- Forklift mast rollers carry load fore and aft only. This part guides them sideways: it sits on a roller's end and slides along the web of the steel channel that the roller runs in.
- Roller: its standing inner ring is 72 across at the face, and the turning ring begins there. An M8 thread lies on the axis.
- From the ring's face to the web it is 10 mm, give or take 2 from frame to frame. Shims of 1 mm make up the difference; 0.5 of play should remain.
- Side force: 2,000 kg, 50 mm off centre, over rollers 360 apart gives 2.7 kN on one pad.
- The frames are slid into each other from the end, with the pads fitted.
- It slides at up to 50 mm/s, with little grease. 2,400 a year.

Acetal slides on steel with little grease and doesn't score the web, and it turns quickly from bar, with no mould.

The pad is 62 across, so it rests on the inner ring only and stays 5 clear of the turning one. At 7.5 thick, with two shims, it leaves 10 − 2 − 7.5 = 0.5 of play; none to four shims then cover the spread of the frames.

The rim is bevelled from 62 to 50 over the last 3, which leads the pad into the channel when the frames are slid together. The flat that remains, less the screw's countersink, is about 1,650 mm², so 2.7 kN presses it with 1.6 MPa.

One countersunk M8 holds it. The countersink is 1 deeper than the head needs, so the pad can wear by nearly that much before steel meets steel.

The model, in build123d:

```python
"""Side pad. Its bevel leads it into the channel."""

from build123d import *

CLEAR = {3: 3.4, 4: 4.5, 5: 5.5, 6: 6.6, 8: 9, 10: 11, 12: 13.5, 16: 17.5, 20: 22}
SUNK_HEAD = {4: 8.96, 5: 11.2, 6: 13.44, 8: 17.92, 10: 22.4, 16: 33.6}
STUB_D = 62
PAD_T = 7.5
HERE = Location()


def outline(*corners):
    """A sketch through corners (x, y) or (x, y, radius)."""
    points = [corner[:2] for corner in corners]
    clockwise = sum((b[0] - a[0]) * (b[1] + a[1]) for a, b in zip(points, points[1:] + points[:1])) > 0
    with BuildSketch() as sketch:
        Polygon(*(points[::-1] if clockwise else points), align=None)
        for x, y, radius in (corner for corner in corners if len(corner) == 3):
            fillet(sketch.vertices().sort_by_distance((x, y, 0))[0], radius)
    return sketch.sketch


def turned(*section, places=(HERE,), mode=Mode.ADD):
    """Revolves a section of (diameter, z) or (diameter, z, radius) about the z axis of each place."""
    face = Plane.XZ * outline(*[(d / 2, *rest) for d, *rest in section])
    for place in places:
        revolve(place * face, Axis(place), mode=mode)


def countersunk(size, depth, places, sunk=0):
    head, hole = SUNK_HEAD[size] + 2 * sunk, CLEAR[size]
    turned((0, 0), (head, 0), (hole, (hole - head) / 2), (hole, -depth), (0, -depth), places=places, mode=Mode.SUBTRACT)


with BuildPart() as pad:
    turned((0, 0), (STUB_D, 0), (STUB_D, PAD_T - 3), (STUB_D - 12, PAD_T), (0, PAD_T))
    countersunk(8, PAD_T, [Pos(0, 0, PAD_T)], sunk=1)

result = pad.part
```
